- Task: one terminal of a furnace's bottom heater. It takes current from a lead below and shares it among four heater strips.
- Datum: the furnace's axis, and the radius through the lead.
- Lead: a 50 mm graphite rod, upright at 1,000 mm radius, which bears on the underside. It has an M16 thread 32 mm deep in its top, for a graphite bolt 70 mm long under the head.
- Strips: 50 mm wide and 8 mm thick, radial, at ±7.5° and ±22.5°, ending at 1,030 mm. Each is held from above at 1,000 mm radius by an M12 screw, 25 mm long.
- Current: 364 A in each strip, 728 A to either side of the lead.
- Next terminal's first strip: at 37.5°, on another phase.
- Vacuum or argon, strips at up to 2,100 °C.
- Eighteen a year.

At 2,100 °C, next to graphite strips, I make the terminal of graphite too. It is routed from plate, as a flat arc with steps needs no other machine than the router and a drill.

The arc is 70 mm wide and 35 mm thick. Between lead and strips it carries 728 A / 2,450 mm² = 0.3 A/mm², against 0.9 in a strip, so it makes far less heat for its volume. The strip screws get 17 mm of thread.

In the middle a pad, 110 mm long, stands 8 mm higher. Without it the 70 mm bolt would reach 35 mm into a 32 mm thread and bottom before it clamps; with it, 27 mm engage. The strips lie on the lower seats beside it.

The arc spans 49°, just past the outer strips' edges, which leaves 11° to the next terminal.

The model, in CadQuery:

```python
"""Bottom arc. A raised pad takes the lead's bolt; four strips are screwed down beside it."""

from math import cos, radians, sin
import cadquery as cq

HEATER_R, ARC_W, ARC_T, ARC_SPAN, BAR_ANGLES = 1000, 70, 35, 49, (-22.5, -7.5, 7.5, 22.5)
STRIP_SCREW = (12, 25)
LEAD_PAD = (110, 8)
CLEAR = {5: 5.5, 6: 6.6, 8: 9, 10: 11, 12: 13.5, 16: 17.5, 20: 22}
SIDES = (-1, 1)


def polar(r, angle):
    return r * cos(radians(angle)), r * sin(radians(angle))


def sector(r0, r1, height, span, start):
    middle, end = start + span / 2, start + span
    return (
        cq.Workplane("XY")
        .moveTo(*polar(r0, start))
        .lineTo(*polar(r1, start))
        .threePointArc(polar(r1, middle), polar(r1, end))
        .lineTo(*polar(r0, end))
        .threePointArc(polar(r0, middle), polar(r0, start))
        .close()
        .extrude(height)
    )


length, h = LEAD_PAD
base = cq.Workplane("XY")
pad_base = cq.Workplane("XY", origin=(0, 0, ARC_T))

result = (
    sector(HEATER_R - ARC_W / 2, HEATER_R + ARC_W / 2, ARC_T + h, ARC_SPAN, -ARC_SPAN / 2)
    .copyWorkplane(pad_base)
    .pushPoints([(HEATER_R, side * (length / 2 + HEATER_R) / 2) for side in SIDES])
    .rect(2 * HEATER_R, HEATER_R - length / 2)
    .cutBlind(h)
    .copyWorkplane(base)
    .pushPoints([(HEATER_R, 0)])
    .circle(CLEAR[16] / 2)
    .cutBlind(ARC_T + h)
    .copyWorkplane(base)
    .pushPoints([polar(HEATER_R, angle) for angle in BAR_ANGLES])
    .circle(STRIP_SCREW[0] / 2)
    .cutBlind(ARC_T)
)
```
